Two of these parts span the parcel locker of a driverless vehicle and carry its roof and a lengthwise sensor channel; 200 a year, sheltered but damp. From the part's middle, at the height of its fixings, the locker's side frames have their outer faces 405 mm to each side, with M6 threads 18 and 54 mm along the vehicle, away from the channel, and a 10 mm gap in their upper edge for the part's sheet, down to 9.5 mm below the fixings; the channel, 260 mm wide and 80 mm deep, ends against the part with its top 176 mm up; and the roof's underside, arched to a radius of 1,897 mm with its crown 157 mm up, rests 270 mm to each side on soft pads 12 mm wide and 3 mm high. Over the channel the roof is raised: there its underside is flat, 179 mm up and about 355 mm wide. Beyond 320 mm to each side it rounds down at a radius of 152 mm. Cables pass below, up to 70 mm high near the middle, and a person leaning on the roof brings the channel's load on one part to 360 N.

The part stands high over the vehicle, so I keep it light: one blank of 2 mm 5052 aluminium, cut by laser and bent. The load acts in the sheet's own plane, where thin metal is stiff.

The upper edge follows the roof 3 mm below it and rises in the middle to close the channel's end, to which it is welded. An arch, cut up to 86 mm above the fixings, lets the cables through. The least depth left over it is about 49 mm, beside the roof pads. There 180 N x 186 mm = 33 N·m give 42 MPa, against a yield near 195.

Two bent lands, 100 x 22 mm, lie along the roof's slope and leave room for the 12 mm pads. At each foot a 64 mm flange laps outside the side frame, 0.2 mm clear of it, with two 6.6 mm holes that are reached from the side.

The part in FreeCAD (millimetres):

```python
"""Roof bow. Spans the locker under the roof, and leaves an arch for the cables. Its flanges are screwed to the side frames.
Heights are from the ground: the fixings are at z = 1144. The channel ends against the face at y = 0."""

import FreeCAD as App
import Part
from FreeCAD import Vector
from math import asin, degrees, sin, sqrt, tan

WALL = 3
ROOF_GAP = 3
HALF_W, SHOULDER_R = 450, 155
ROOF_Z = 1304
ROOF_R = 1900
PLINTH_Z = 1326
DECK_Z = 564
TIERS = 4
TIER = 140
FACE_X = 402
FACE_T = 3
BRIDGE_W = 260
BOW_T = 2
BOW_FLANGE = 64
BOW_SCREWS = (18, 54)
BOW_SCREW_Z = 580
BOW_LAND_X = 270
BOW_LAND = (100, 22)
LOCKER_H = TIERS * TIER
FRAME_TOP = LOCKER_H + 10.5
BOW_X = FACE_X + FACE_T + 0.2 + BOW_T
BRIDGE_Z = PLINTH_Z - WALL - ROOF_GAP
SIDES = (1, -1)
X, Y = Vector(1, 0, 0), Vector(0, 1, 0)


def outline(points):
    """A polygon; a third number rounds that corner."""
    spots = [Vector(p[0], p[1], 0) for p in points]
    corners = []
    for i, p in enumerate(points):
        spot = spots[i]
        radius = p[2] if len(p) > 2 else 0
        if not radius:
            corners.append([spot])
            continue
        back = (spots[i - 1] - spot).normalize()
        ahead = (spots[(i + 1) % len(spots)] - spot).normalize()
        middle = (back + ahead).normalize()
        angle = back.getAngle(ahead) / 2
        reach = radius / tan(angle)
        corners.append([spot + back * reach, spot + middle * (radius / sin(angle) - radius), spot + ahead * reach])
    edges = []
    for corner, following in zip(corners, corners[1:] + corners[:1]):
        if len(corner) == 3:
            edges.append(Part.Arc(*corner).toShape())
        edges.append(Part.LineSegment(corner[-1], following[0]).toShape())
    return Part.Face(Part.Wire(edges))


def prism(sketch, axis, a, b):
    """The sketch extruded from a to b along x, y or z."""
    way, turn = {
        "x": (X, App.Rotation(Vector(1, 1, 1), 120)),
        "y": (Y, App.Rotation(X, 90)),
        "z": (Vector(0, 0, 1), App.Rotation()),
    }[axis]
    face = sketch.transformed(App.Placement(way * a, turn).toMatrix())
    return face.extrude(way * (b - a))


def folded(points, t):
    """The section of bent sheet. The points run along one face, the metal lies to their left, t is the inside radius."""
    spots = [Vector(p[0], p[1], 0) for p in points]
    ways = [(b - a).normalize() for a, b in zip(spots, spots[1:])]
    near, far = [], []
    for spot, a, b in zip(spots, [ways[0], *ways], [*ways, ways[-1]]):
        other, turn = spot + Vector(0, 0, 1).cross(a + b) * (t / (1 + a.dot(b))), a.cross(b).z
        near.append((spot.x, spot.y, (t + t * (turn > 0)) * (abs(turn) > 1e-6)))
        far.append((other.x, other.y, (t + t * (turn < 0)) * (abs(turn) > 1e-6)))
    return outline(near + far[::-1])


def shoulders(low, inset):
    """The section of the body between nose and tail."""
    half, r, radius = HALF_W - inset, ROOF_R - inset, SHOULDER_R - inset
    cz = ROOF_Z - ROOF_R
    # centre of the shoulder, and the way from it to where it meets the roof
    centre = Vector(half - radius, cz + sqrt((r - radius) ** 2 - (half - radius) ** 2), 0)
    up = (centre - Vector(0, cz, 0)).normalize()
    side = centre + X * radius
    middle = centre + (X + up).normalize() * radius
    end = centre + up * radius

    def other(p):
        return Vector(-p.x, p.y, 0)

    return Part.Face(Part.Wire([
        Part.LineSegment(Vector(-half, low, 0), Vector(half, low, 0)).toShape(),
        Part.LineSegment(Vector(half, low, 0), side).toShape(),
        Part.Arc(side, middle, end).toShape(),
        Part.Arc(end, Vector(0, cz + r, 0), other(end)).toShape(),
        Part.Arc(other(end), other(middle), other(side)).toShape(),
        Part.LineSegment(other(side), Vector(-half, low, 0)).toShape(),
    ]))


def both_halves(half):
    return outline(half + [(-u, *rest) for u, *rest in half[::-1]])


def bow_land(side):
    """The top of the land that carries the roof beside its raised middle."""
    r = ROOF_R - WALL - ROOF_GAP
    up = Vector(side * BOW_LAND_X, 0, sqrt(r * r - BOW_LAND_X**2))
    return App.Placement(up + Vector(0, 0, ROOF_Z - ROOF_R), App.Rotation(Y, degrees(asin(up.x / r))))


x, low, high, top = BOW_X, DECK_Z + FRAME_TOP, 1222, BRIDGE_Z
web = [(x - 2 * BOW_T, low), (x - 2 * BOW_T, high), (x - 30, top)]
arch = [(360, low - 5), (350, 1200, 20), (230, 1230, 40)]
bridge = [(BRIDGE_W / 2 + 4, high, 4), (BRIDGE_W / 2 + 4, top, 4)]

bow = prism(shoulders(DECK_Z, WALL + ROOF_GAP), "y", 0, BOW_T)
bow = bow.fuse(prism(both_halves(bridge), "y", 0, BOW_T)).removeSplitter()
bow = bow.common(prism(both_halves(web), "y", 0, BOW_T))
bow = bow.cut(prism(both_halves(arch), "y", 0, BOW_T))

flange = prism(folded([(x - 10, 0), (x, 0), (x, BOW_FLANGE)], BOW_T), "z", low, high)
bow = bow.multiFuse([flange, flange.mirror(Vector(0, 0, 0), X)]).removeSplitter()

half, width = BOW_LAND[0] / 2, BOW_LAND[1]
for land in map(bow_land, SIDES):
    gap = Part.makeBox(2 * half + 6, BOW_T, 3 * BOW_T + 5, Vector(-half - 3, 0, -3 * BOW_T))
    bow = bow.cut(gap.transformed(land.toMatrix()))
    tab = prism(folded([(width, 0), (0, 0), (0, -10)], BOW_T), "x", -half, half)
    bow = bow.fuse(tab.transformed(land.toMatrix())).removeSplitter()

screws = [Part.makeCylinder(6.6 / 2, 2 * x, Vector(-x, y, DECK_Z + BOW_SCREW_Z), X) for y in BOW_SCREWS]
corner = prism(outline([(20, high), (BOW_FLANGE, high), (BOW_FLANGE, low + 25)]), "x", -x, x)
for tool in [*screws, corner]:
    bow = bow.cut(tool)

result = bow.removeSplitter()
Part.show(result)
```
